An air cylinder brakes its piston over the last 30 mm of travel. A tube on the end cap enters a seal in the piston and shuts off the free exhaust. The chamber's supply and free exhaust air also pass through this tube. Distances are from the cap's inner face.

- Cap: bore 14 H7, 10 mm deep, with nothing to fasten the tube from behind.
- A rubber buffer ring, 3 mm thick with a 12.5 mm bore, lies on the cap's face and must be kept there.
- The piston stops on the buffer. Its seal lip, 13.4 mm across when free, is about 6 mm behind its face.
- Behind the seal is a well, 16 mm wide at its mouth and 15.4 mm at its floor, which is 40 mm behind the piston's face.
- Flow: 2.5 litres a second at working pressure.
- 8 bar, −10 to +60 °C; 10,000 a year.

Adding up the positions gives the length: 3 mm of buffer, 6 mm to the lip, 30 mm of cushion and most of a short nose. The tube reaches 41 mm from the cap's face and stops 2 mm short of the well's floor.

It is turned from 6061-T6 bar, with the spear, press seat, groove and bore cut in one chucking so that they share an axis. The spear is 14 mm across, which stretches the lip by 0.3 mm a side and leaves at least 0.7 mm round it in the well. A nose 2.5 mm long tapers by 1 mm a side and opens the lip gently.

The seat is 14.05 mm, a press fit that needs no other fastening. A groove 12.5 mm across and 3 mm wide holds the stretched-on buffer. The 9 mm bore has 64 mm² of area, so the air runs at about 40 m/s, and the groove still has a wall of 1.75 mm.

The model, in FreeCAD:

```python
"""Cushion tube. z = 0 at the cap's inner face, and z runs toward the piston: press seat below, then the buffer's groove and the spear."""

import FreeCAD as App
import Part
from FreeCAD import Vector

LEAD = 0.5  # taper a side at the press seat's end, over twice that length
TUBE_D, TUBE_BORE, TUBE_PRESS, TUBE_SEAT_L, TUBE_OUT, TUBE_NOSE = 14, 9, 0.05, 10, 38, 2.5
BUFFER_BORE = 12.5
BUFFER_T = 3

r, seat, tip = TUBE_D / 2, (TUBE_D + TUBE_PRESS) / 2, BUFFER_T + TUBE_OUT
points = [(TUBE_BORE / 2, -TUBE_SEAT_L), (seat - LEAD, -TUBE_SEAT_L), (seat, 2 * LEAD - TUBE_SEAT_L), (seat, 0),
          (BUFFER_BORE / 2, 0), (BUFFER_BORE / 2, BUFFER_T), (r, BUFFER_T), (r, tip - TUBE_NOSE), (r - 1, tip),
          (TUBE_BORE / 2, tip)]
profile = Part.Face(Part.makePolygon([Vector(x, 0, z) for x, z in points + points[:1]]))
tube = profile.revolve(Vector(0, 0, 0), Vector(0, 0, 1), 360)

result = tube
Part.show(result)
```
